Five times a year we need the plate that carries a drone's dome over its electronics. From the drone's vertical axis, six 12 mm posts with M5 threads stand at 150 mm radius, at 30° and every 60° on. The dome is 276 mm across and is held by a ring on the plate's upper face, with six M3 threads at 130 mm radius, at 0° and every 60° on. The plate is lowered over electronics that measure 236 mm across. A petrol filler cap, 31 mm wide, sits lower down at 203 mm radius and 72°, and has to be reached from above. Propeller blades sweep in to 241 mm from the axis. The load is a light dome in wind and spray.

The plate has little to carry, and all its features are outlines and holes, so I laser-cut it from 3 mm acrylic. It does not corrode in spray. Petrol is another matter: it cracks acrylic that is under stress, a laser leaves stress in every edge and hole it cuts, and the filler is right beside this plate. So the plate must be annealed after cutting and before it is screwed down, at 80 °C for about three hours with slow cooling, and petrol spilt on it must be wiped off at once.

The middle is a 250 mm opening. That clears the 236 mm electronics by 7 mm all round as the plate comes down, and still leaves 3.3 mm of material inside the ring's screw holes.

Outside, a round plate of 208 mm radius would cover the filler cap. A hexagon avoids that. Its corners, at 208 mm, point at the posts. Its flats lie between them, and at 72° the edge is 184 mm from the axis, about 3 mm inside the cap. The corners also stay 33 mm short of the propellers' sweep.

The post holes are 5.5 mm and the ring holes 3.4 mm, plain clearance sizes that take up the scatter of the posts.

The part in CadQuery (millimetres):

```python
"""Top plate."""

import math
import cadquery as cq

CLEAR = {3: 3.4, 4: 4.5, 5: 5.5, 6: 6.6, 8: 9.0}  # ISO 273 clearance holes
TOP_R = 208
TOP_T = 3
POST_R = 150
TOP_OPENING = 250
DOME_RING_SCREW_R = 130


def polar(r, angle):
    return (r * math.cos(math.radians(angle)), r * math.sin(math.radians(angle)))


def circle_of(r, count, start=0):
    """The x and y of a bolt circle."""
    return [polar(r, start + 360 * k / count) for k in range(count)]


POSTS = circle_of(POST_R, 6, 30)
DOME_RING_SCREWS = circle_of(DOME_RING_SCREW_R, 6)

plate = (
    cq.Workplane("XY")
    .polyline(circle_of(TOP_R, 6, 30))
    .close()
    .extrude(TOP_T)
    .faces(">Z")
    .workplane(origin=(0, 0, TOP_T))
    .hole(TOP_OPENING)
    .pushPoints(POSTS)
    .hole(CLEAR[5])
    .pushPoints(DOME_RING_SCREWS)
    .hole(CLEAR[3])
)

result = plate
```
